- One of two folding blades on a drone rotor that turns anticlockwise seen from above.
- Datum: blade pivot, x outward; the rotor's axis is at x -19.
- Pivot: a 7 mm post between hub plates 8.6 mm apart. Two 0.5 mm PTFE washers and a rubber washer squeezed to 1.6 mm share that gap; all are 16 mm across.
- The motor's bell, 68 mm across, ends 7.5 mm below the middle of the blade's root.
- The tip stays within 275 mm of the rotor's axis, clear of the next rotor.
- Lift: 25 N a blade at 5,000 rpm, on no more than 0.65 N m.
- Outdoor use, rain, -10 to 45 °C. Blades are swapped in the field, so they must be alike.
- 800 a year.

A twisted aerofoil that must repeat from blade to blade suits a mould, and glass-filled nylon gives stiffness at low weight. The tip is 266.4 mm from the rotor's axis. Pitch is close to 180 mm over the outer half, with 6.5 % camber for the lift, which a thrust test must confirm. The chord is widest, about 54 mm, at radius 66, and thickness runs from 5.6 mm at the root to 1.6 mm at the tip. The trailing edge stays 0.9 mm thick so that it fills.

The root is a 6 mm flat, which is what the washers leave, with an 18 mm eye and a 7.2 mm hole. At 5,000 rpm about 30 g at radius 106 pulls with 870 N, or 13 MPa beside the hole. The neck also bends under lift. I estimate 33 MPa there, to be proved by a fatigue test.

The part in build123d (millimetres):

```python
"""Propeller blade CCW."""

import math
from functools import cache
from build123d import *

BLADE_PIVOT, PIVOT_D = 19, 7
HUB_W = 18
ROOT_T, ROOT_TAB, ROOT_TAB_W = 6, 24, 8  # the neck bears about 21 MPa in hover with payload, and 33 at full thrust
BLADE = ((24, 7.5, 0, -7.5, 0, 5.6), (31, 10.5, -0.1, -11.5, -0.6, 5.6), (38, 13, 0.4, -17, -2.6, 5.4), (46, 15.5, 1.3, -25, -5.7, 5),
         (55, 17.5, 2.2, -32, -10.3, 4.7), (66, 18, 2.2, -33.5, -13.3, 4.3), (82, 17.5, 1.8, -31, -12.6, 4), (105, 16, 1.2, -27, -10.2, 3.6),
         (135, 14.5, 0.6, -22.5, -7.3, 3.1), (170, 12.5, 0, -18.5, -5.3, 2.7), (205, 11, -0.5, -15, -4.1, 2.3), (238, 9.5, -1, -12, -3.6, 1.9),
         (252, 9, -1.15, -11, -3.45, 1.75), (266.4, 8.5, -1.3, -10, -3.3, 1.6))
CAMBER, TRAILING_T, TIP_RAKE = 0.065, 0.9, 11  # with this camber a rotor lifts about 50 N at 5000 rpm, for 1.2 N m
HANGING = (Align.CENTER, Align.CENTER, Align.MAX)


def outline(*points):
    """A face in the XY plane; a third number rounds that corner."""
    face = Face(Wire.make_polygon([p[:2] for p in points]))
    for x, y, r in (p for p in points if len(p) > 2):
        face = face.fillet_2d(r, [min(face.vertices(), key=lambda v: math.hypot(v.X - x, v.Y - y))])
    return face if face.normal_at().Z > 0 else -face


def drill(d, depth, *places):
    """Holes that go in against each place's z."""
    with Locations(*places):
        Cylinder(d / 2, depth, align=HANGING, mode=Mode.SUBTRACT)


def camber_point(row, u, spin):
    """The point of a section's mean line at the fraction u of its chord."""
    r, lead_y, lead_z, trail_y, trail_z, _ = row
    bow = CAMBER * min((r - BLADE[0][0]) / 30, 1) * (lead_y - trail_y) * 4 * u * (1 - u)
    return Vector(r - BLADE_PIVOT, spin * (lead_y + (trail_y - lead_y) * u), lead_z + (trail_z - lead_z) * u + bow)


def aerofoil(row, spin):
    def skin(u, side):
        half = (row[5] - 0.35 * TRAILING_T) * 1.3 * math.sqrt(u) * (1 - u) + TRAILING_T / 2 * u
        return camber_point(row, u, spin) + Vector(0, 0, side * half)

    steps = (1, 0.75, 0.5, 0.3, 0.15, 0.05, 0.012)
    points = [*(skin(u, 1) for u in steps), skin(0, 0), *(skin(u, -1) for u in reversed(steps))]
    places = [*(-(u**0.5) for u in steps), 0, *(u**0.5 for u in reversed(steps))]
    return Face(Wire([Edge.make_spline(points, parameters=places), Edge.make_line(points[-1], points[0])]))


@cache
def blade(spin):
    """The origin is the middle of the pivot; the blade reaches along +x. The melt's fronts meet behind the hole, where the eye is least stressed."""
    tip, lead, trail = BLADE[-1][0] - BLADE_PIVOT, spin * BLADE[-1][1], spin * BLADE[-1][3]
    with BuildPart() as part:
        loft([aerofoil(row, spin) for row in BLADE])
        with BuildSketch():
            Circle(HUB_W / 2)
            add(outline((1, 0.3 - HUB_W / 2), (ROOT_TAB, spin - ROOT_TAB_W / 2, 3), (ROOT_TAB, spin + ROOT_TAB_W / 2, 3), (1, HUB_W / 2 - 0.3)))
        extrude(amount=ROOT_T / 2, both=True)
        extrude(outline((tip + 1, 0.6 * lead), (tip + 1, 1.3 * trail), (tip - TIP_RAKE, 1.3 * trail)), 2 * ROOT_T, both=True, mode=Mode.SUBTRACT)
        drill(PIVOT_D + 0.2, ROOT_T, Pos(0, 0, ROOT_T / 2))
    return part.part


result = blade(1)
```
